A snap-in mains inlet has to be fixed to the side of a pump, where the thin control panel cannot hold it. Design the piece that carries the inlet. Origin: the inlet's centre.
- The inlet (IEC 60320 C14) needs a cut-out of 27.4 x 19.8 mm. Its flange is 30 x 23, and its catches grip 2.05 mm behind the flange.
- The piece lies on the panel, whose opening is 30 x 23.
- M3 threads in the casting behind the panel are at (±17, ±16). The button heads are 5.7 mm across.
- The panel's raised part ends 22 mm to either side and 21 mm above; do not overhang it.
- Plugs are pushed in and pulled out by hand, and the inlet must not come along.
- Dry room, 5 to 40 °C.
- 3,000 pumps a year, one on each.

The panel's opening is as large as the inlet's flange, so without this frame the inlet would drop through. The frame gives it an edge to snap to and passes the plug's pull through four screws into the casting.

It is a flat plate, 2 thick, because the catches close 2.05 behind the flange: the inlet sits with 0.05 of play. The cut-out is the standard 27.4 x 19.8. The wider opening behind it leaves the catches room to spring out.

Outside it measures 43 x 41. That puts 4.5 mm of metal between each screw's centre and the edges, so the 5.7 heads lie fully on the plate, and the frame stays 0.5 inside the panel's edge at the sides and top. The screw holes are 3.4.

Aluminium 5052 does not rust at the bare cut edges. Laser cutting needs no tool for 3,000 a year, and tumbling takes off the burr where fingers hold the plug.

CAD program (build123d, mm):

```python
"""Inlet frame."""

from math import radians, tan
from build123d import *

FRAME, FRAME_T, C14 = (43, 41), 2, (27.4, 19.8)  # IEC 60320 C14 cut-out
MAINS_BOLTS = [(u, v) for u in (-17, 17) for v in (-16, 16)]


def slope(angle):
    return tan(radians(angle))


def outline(points):
    """A face from corners (x, y) or (x, y, radius)."""
    face = Face(Wire.make_polygon([p[:2] for p in points]))
    for x, y, r in (p for p in points if len(p) > 2):
        face = face.fillet_2d(r, [face.vertices().sort_by_distance((x, y, 0))[0]])
    return face if face.normal_at().Z > 0 else -face


def prism(face, plane, amount, taper=0, mode=Mode.ADD):
    extrude(plane * face, amount, dir=plane.z_dir, taper=taper, mode=mode)


def holes(places, along, d, depth, point=False):
    profile = [(0, 0), (d / 2, 0), (d / 2, depth), (0, depth + point * d / 2 * slope(20))]
    tool = Solid.revolve(Plane.XZ * outline(profile), 360, Axis.Z)
    add([Plane(p, z_dir=along) * tool for p in places], mode=Mode.SUBTRACT)


def at_z(places, z):
    return [(x, y, z) for x, y in places]


def oblong(x, y, w, h, r):
    return outline([(x + u * w / 2, y + v * h / 2, r) for u, v in ((-1, -1), (1, -1), (1, 1), (-1, 1))])


UP = (0, 0, 1)

with BuildPart() as part:
    prism(oblong(0, 0, *FRAME, 3) - oblong(0, 0, *C14, 1), Plane.XY, FRAME_T)
    holes(at_z(MAINS_BOLTS, 0), UP, 3.4, FRAME_T)

result = part.part
```
